This slide lays a 4 mm tether evenly on a winch drum. A lead screw moves it; its axis is the datum. Steel rods of 12 mm run parallel, 28 mm above and below. The walls at either end are 192 mm apart, and it must travel 120 mm between them, using them as stops. The bronze nut has a 10.2 mm body, and a 22 mm flange with two M3 screws 8 mm above and below the axis; flange and heads may enter a 23 mm hole in the wall.

Two bought rollers hang underneath with the tether between them, 71 mm below the axis. Each is 30 mm across with 34 mm flanges, on an M6 × 10 stud, and works from 5 to 25 mm below its mounting face. The tether pushes sideways along the rods with up to 94 N. Wet and dusty, no grease. 24 a year.

Acetal runs dry on steel rods, so the block is its own bearing. It is sawn from strip, then drilled, reamed and tapped.

The length is settled from two sides. Travel leaves 192 - 120 = 72 mm. The rollers stand 35 mm apart, which leaves 5 mm between their bodies for the 4 mm tether, and take up 69 mm over their flanges. So it is 72 mm long.

The lower rod guides it, in a 12.1 mm bore. The upper bore is 12.6 mm and only stops it from turning, so small errors between the rods cannot jam it. A 10.5 mm bore clears the nut's body.

The block is 24 mm wide, leaving 5.7 mm beside the larger bore. It reaches 40 mm up and 53 mm down. That puts the tether 18 mm down the rollers, and keeps about 4 mm between the studs' drilled holes and the lower rod.

The part in CadQuery (millimetres):

```python
"""Traveller, drawn on end about the middle of its screw bore: Z runs along the lead screw and Y is up in use, so down here is along the screw."""

import cadquery as cq

PITCH = {3: 0.5, 4: 0.7, 5: 0.8, 6: 1, 8: 1.25}
LEAD_IN = 0.5
WIND_ROD = 28
WIND_NUT_BOLT = 8
TRAVELLER_W, TRAVELLER_L, TRAVELLER_UNDER, TRAVELLER_OVER, TRAVELLER_BORES = 24, 72, 53, 40, (12.1, 12.6)
ROLLER_Y = 17.5
ROLLER_STUD = 10


def tapped(body, face, points, d, depth):
    """A blind thread, drilled three pitches deeper."""
    return (
        body.copyWorkplane(face)
        .pushPoints(points)
        .hole(d, depth)
        .copyWorkplane(face)
        .pushPoints(points)
        .hole(round(d - PITCH[d], 1), depth + 3 * PITCH[d])
    )


half = TRAVELLER_L / 2
top = cq.Workplane("XY", origin=(0, 0, half))
under = cq.Workplane("XZ", origin=(0, -TRAVELLER_UNDER, 0))

# about the lead screw; two rollers under it lay the tether on the drum
traveller = cq.Workplane("XY", origin=(0, -TRAVELLER_UNDER, 0)).box(
    TRAVELLER_W, TRAVELLER_UNDER + TRAVELLER_OVER, TRAVELLER_L, centered=(True, False, True)
)
traveller = traveller.copyWorkplane(top).hole(10.5)
for side, bore in zip((-1, 1), TRAVELLER_BORES):  # the lower rod guides, the upper one keeps it from turning
    traveller = traveller.copyWorkplane(top).pushPoints([(0, side * WIND_ROD)]).hole(bore)

# the fitted bores have a lead-in
traveller = traveller.faces(">Z").edges("%CIRCLE").chamfer(LEAD_IN)

traveller = tapped(traveller, top, [(0, -WIND_NUT_BOLT), (0, WIND_NUT_BOLT)], 3, 10)
traveller = tapped(traveller, under, [(0, -ROLLER_Y), (0, ROLLER_Y)], 6, ROLLER_STUD + 2)

result = traveller
```
